Datum: pump face y = 0, midway between the pump's ports; z up.

- Takes 190 °C melt from a reservoir to a pump, then through a filter to a hose. Excess returns to the reservoir. 96 bar after the pump.
- Reservoir face at z 40: outlet 16 mm at (0, 30), return 8 mm at (-30, 40); four M8 screws from below at x ±46, y 18 and 89.
- Pump: 10 mm ports at z +14 (suction) and -14; M8 at (±30, ±27).
- Relief valve, from the left at y 40: M22 x 1.5, 16 mm nose, 43 mm long.
- Filter: 17 x 70 mm cartridge on an M24 x 1.5 screw, drawn out rearward.
- Hose: M16 x 1.5, rear.
- Heater 10 x 100 mm, M14 x 1.5; M8 sensor; M4 cut-out; M6 earth screw.
- 100 a year.

Every passage here can be a straight bore from an outside face, so one block of 6061-T6, milled and cross drilled, replaces pipes and joints that could leak at 96 bar. It also spreads the heat of its single cartridge.

The block is 110 x 150 x 80 mm. Suction drops from the top and turns to the upper port. Delivery enters at the lower port and runs straight back into the filter's nose. The relief bore meets it at y 40, ahead of the filter, so a clogged filter can't shut off the relief.

A cross bore at y 110 links the filter chamber to the hose port; an M12 plug closes its end. Below the 24 mm filter thread 14 mm of wall remain. In so thick a wall 9.6 MPa × (26² + 12²)/(26² − 12²) gives about 15 MPa at the bore; after long service near 200 °C 6061-T6 still yields only at about 100 MPa. Ring grooves 1.5 mm deep seal the pump and reservoir ports.

The model, in FreeCAD:

```python
"""Filter block."""

import FreeCAD as App
import Part
from FreeCAD import Vector

X, Y, Z = Vector(1, 0, 0), Vector(0, 1, 0), Vector(0, 0, 1)
PITCH = {3: 0.5, 4: 0.7, 5: 0.8, 6: 1, 8: 1.25, 10: 1.5, 16: 2, 24: 3}
FINE = 1.5  # pitch of the fittings and the heater
CLEAR = {3: 3.4, 4: 4.5, 5: 5.5, 6: 6.6, 8: 9, 10: 11, 16: 17.5}


def corners(a, b, x=0, y=0):
    return [(x + i * a, y + j * b) for j in (-1, 1) for i in (-1, 1)]


def plane(origin, x, normal):
    return App.Placement(Vector(*origin), App.Rotation(x, normal.cross(x), normal))


BLOCK = (110, 150, 80)
BLOCK_BOLTS, INLET_AT, RETURN_AT = corners(46, 35.5, 0, 53.5), (0, 30), (-30, 40)
PORT = 14
PORT_D = 10
HOSE_X = 35
CROSS_Y = 110
FILTER_L = 70
BLOCK_HEATER_AT, BLOCK_SENSOR_AT, BLOCK_CUT_OUT_AT, BLOCK_EARTH = (-22, 22), (22, 22), (-57, 29), (-57, -20)
PORT_SEAL, INLET_SEAL, PORT_GROOVE_W, PORT_GROOVE_DEPTH = 17, 23, 2.8, 1.5
THREAD_L = 14
FILTER_D = 17
FILTER_SEAT = 8
FILTER_WASHER_T = 2
VALVE_L = 43
VALVE_NOSE = 16
SEAT_D = 8
PUMP_SCREWS = corners(30, 27)
BLOCK_FRONT = plane((0, 0, 0), X, -Y)
BLOCK_REAR = plane((0, BLOCK[1], 0), -X, Y)
BLOCK_TOP = plane((0, 0, BLOCK[2] / 2), X, Z)
FILTER_PORT = plane((0, BLOCK[1], -PORT), -X, Y)
HOSE_PORT = plane((HOSE_X, BLOCK[1], -PORT), -X, Y)
VALVE_PORT = plane((-BLOCK[0] / 2, RETURN_AT[1], -PORT), Z, -X)
PLUG_PORT = plane((BLOCK[0] / 2, CROSS_Y, -PORT), Y, X)


def cut_at(body, tool, points, on):
    """Cut the tool out of the body at each point of a plane."""
    for x, y in points:
        place = on.multiply(App.Placement(Vector(x, y, 0), App.Rotation()))
        body = body.cut(tool.transformed(place.toMatrix()))
    return body


def holes(body, d, points, depth, on):
    """Flat-bottomed holes."""
    return cut_at(body, Part.makeCylinder(d / 2, depth, Vector(0, 0, -depth)), points, on)


def drilled(body, d, points, depth, on):
    """Holes with a drill point below their depth."""
    shank = Part.makeCylinder(d / 2, depth, Vector(0, 0, -depth))
    tip = Part.makeCone(0, d / 2, 0.3 * d, Vector(0, 0, -depth - 0.3 * d))
    return cut_at(body, shank.fuse(tip), points, on)


def tapped(body, d, points, depth, on, pitch=None):
    pitch = pitch or PITCH[d]
    body = drilled(body, round(d - pitch, 1), points, depth + 2 * pitch, on)
    return holes(body, d, points, depth, on)


def grooved(body, d, points, on):
    """Face grooves for seals of mean diameter d."""
    base = Vector(0, 0, -PORT_GROOVE_DEPTH)
    outer = Part.makeCylinder((d + PORT_GROOVE_W) / 2, PORT_GROOVE_DEPTH, base)
    inner = Part.makeCylinder((d - PORT_GROOVE_W) / 2, PORT_GROOVE_DEPTH, base)
    return cut_at(body, outer.cut(inner), points, on)


FILTER_DEPTH = THREAD_L - FILTER_WASHER_T + FILTER_L + 2  # the cartridge is screwed to the filter screw, and its nose slides in a seat
PORTS = [(0, PORT), (0, -PORT)]

body = Part.makeBox(*BLOCK, Vector(-BLOCK[0] / 2, 0, -BLOCK[2] / 2))
body = drilled(body, 16, [INLET_AT], BLOCK[2] / 2 - PORT + 6, BLOCK_TOP)  # reservoir to pump
body = drilled(body, PORT_D, PORTS[:1], INLET_AT[1], BLOCK_FRONT)
body = drilled(body, PORT_D, PORTS[1:], BLOCK[1] - FILTER_DEPTH + 2, BLOCK_FRONT)  # pump to filter
body = holes(body, FILTER_D, [(0, 0)], FILTER_DEPTH, FILTER_PORT)
body = holes(body, 22.5, [(0, 0)], FILTER_DEPTH - FILTER_SEAT, FILTER_PORT)
body = holes(body, 24, [(0, 0)], THREAD_L + 2, FILTER_PORT)
body = tapped(body, 12, [(0, 0)], 11, PLUG_PORT, FINE)  # filter to hose
body = drilled(body, PORT_D, [(0, 0)], BLOCK[0] / 2 - 6, PLUG_PORT)
body = tapped(body, 16, [(0, 0)], THREAD_L, HOSE_PORT, FINE)
body = drilled(body, 8, [(0, 0)], BLOCK[1] - CROSS_Y, HOSE_PORT)
body = holes(body, 22, [(0, 0)], THREAD_L + 2, VALVE_PORT)  # pump to relief valve, and back to the reservoir
body = drilled(body, 20.5, [(0, 0)], 29, VALVE_PORT)
body = drilled(body, VALVE_NOSE, [(0, 0)], VALVE_L + 1, VALVE_PORT)
body = drilled(body, SEAT_D, [(0, 0)], BLOCK[0] / 2, VALVE_PORT)
body = drilled(body, SEAT_D, [RETURN_AT], BLOCK[2] / 2 + PORT - 3, BLOCK_TOP)
body = grooved(body, INLET_SEAL, [INLET_AT], BLOCK_TOP)
body = grooved(body, PORT_SEAL, [RETURN_AT], BLOCK_TOP)
body = grooved(body, PORT_SEAL, PORTS, BLOCK_FRONT)
body = holes(body, CLEAR[8], BLOCK_BOLTS, BLOCK[2], BLOCK_TOP)
body = tapped(body, 8, PUMP_SCREWS, 17, BLOCK_FRONT)
body = tapped(body, 14, [BLOCK_HEATER_AT], THREAD_L, BLOCK_REAR, FINE)
body = drilled(body, 10, [BLOCK_HEATER_AT], 102, BLOCK_REAR)
body = tapped(body, 8, [BLOCK_SENSOR_AT], 12, BLOCK_REAR)
body = drilled(body, 5, [BLOCK_SENSOR_AT], 42, BLOCK_REAR)
body = tapped(body, 4, [BLOCK_CUT_OUT_AT], 10, PLUG_PORT)
body = tapped(body, 6, [BLOCK_EARTH], 14, PLUG_PORT)

result = body.removeSplitter()
Part.show(result)
```
